We want a double-acting piston that also turns the wrist's pinion through 180 degrees. Its bore is 18 mm at one end and 19 mm at the other; the step is 10.3 mm to the small side of the pinion's axis. Flat stops stand 44.25 mm to each side of that axis.

The pinion has 11 teeth of module 1.5, shifted by +0.4, 17 mm wide, with its axis 12.85 mm from the bore's. Its room has a radius of 10.75 mm and cuts into the bore over 10.2 mm each way. No seal may cross that room or the step. Oil enters close to the stops and must be able to start the piston from either end.

It pushes 2.04 kN at 80 bar, for at least 8.2 N m at the wrist. It always runs in oil. 60 a year.

Half a turn on a pitch radius of 8.25 mm is 25.9 mm of travel. The stops are 88.5 mm apart, so the piston is 62.6 mm long and its own ends limit the wrist.

The teeth decide the material. Eleven small teeth carry 2 kN, too much for soft stainless, so I use 420 hardened to 48 HRC. Oil protects it from rust. The body is turned, the teeth are cut, and after hardening it is ground to 17.96 mm, with an 18.96 mm head for the larger bore.

Nine gaps are cut into a flat 46.2 mm long. The pitch line is 4 mm off the piston's axis, which suits the shifted pinion at 12.85 mm. The O-ring grooves lie 26.5 mm from the middle, beyond the flat. At full travel their centres still stay 13.5 mm from the pinion's axis, clear of its room and of the step. A 9 mm pip, 1.5 mm high, on each end keeps a ring of space open for the oil.

The part in CadQuery (millimetres):

```python
"""Rack. A double-ended piston; its teeth point to +x."""

import math
import cadquery as cq

CLOSE = 0.04  # shaft under a metal bore
GROOVE_W = {1.5: 2, 2: 2.65, 2.5: 3.3}  # O-ring groove width by cord
GROOVE_H = {1.5: 1.15, 2: 1.65, 2.5: 2.1}  # O-ring groove depth by cord
MODULE = 1.5
BACKLASH = 0.08
RACK_D = 18
RACK_HEAD_D = 19
RACK_LINE = 4
RACK_L, RACK_FLAT_L, RACK_GAPS, RACK_SEAL_Z, RACK_PIP_D, RACK_PIP_L = 62.6, 46.2, 9, 26.5, 9, 1.5
CHAMFER = 0.3


def seal_groove(bore, z, cord):
    """Ring of an O-ring groove in a piston that runs in this bore."""
    width = GROOVE_W[cord]
    return (
        cq.Workplane("XY", origin=(0, 0, z - width / 2))
        .circle((bore + 1) / 2)
        .circle(bore / 2 - GROOVE_H[cord])
        .extrude(width)
    )


RACK_SEALS = [(RACK_D, -RACK_SEAL_Z), (RACK_HEAD_D, RACK_SEAL_Z)]

pip_r = RACK_PIP_D / 2
shaft_r = (RACK_D - CLOSE) / 2
head_r = (RACK_HEAD_D - CLOSE) / 2
end = RACK_L / 2
shoulder = end - RACK_PIP_L

rack = (
    cq.Workplane("XZ")
    .polyline([
        (0, -end),
        (pip_r, -end),
        (pip_r, -shoulder),
        (shaft_r - CHAMFER, -shoulder),
        (shaft_r, -shoulder + CHAMFER),
        (shaft_r, RACK_FLAT_L / 2),
        (head_r, RACK_FLAT_L / 2),
        (head_r, shoulder - CHAMFER),
        (head_r - CHAMFER, shoulder),
        (pip_r, shoulder),
        (pip_r, end),
        (0, end),
    ])
    .close()
    .revolve(360, (0, 0, 0), (0, 1, 0))
)
for bore, z in RACK_SEALS:
    rack = rack.cut(seal_groove(bore, z, 2))

# Flat at the tips of the teeth
flat = cq.Workplane("XY", origin=(RACK_LINE + MODULE, 0, 0)).box(
    RACK_D, RACK_D, RACK_FLAT_L, centered=(False, True, True)
)
rack = rack.cut(flat)

# Gaps between the teeth
slope = math.tan(math.radians(20))
half = math.pi * MODULE / 4 + BACKLASH / 2
depth = 1.25 * MODULE
root, tip = half - depth * slope, half + depth * slope
gaps = cq.Workplane("XZ", origin=(RACK_LINE, 0, 0))
for k in range(RACK_GAPS):
    z = (k - (RACK_GAPS - 1) / 2) * math.pi * MODULE
    gaps = gaps.polyline([(-depth, z - root), (depth, z - tip), (depth, z + tip), (-depth, z + root)]).close()
rack = rack.cut(gaps.extrude(RACK_D, both=True))

result = rack
```
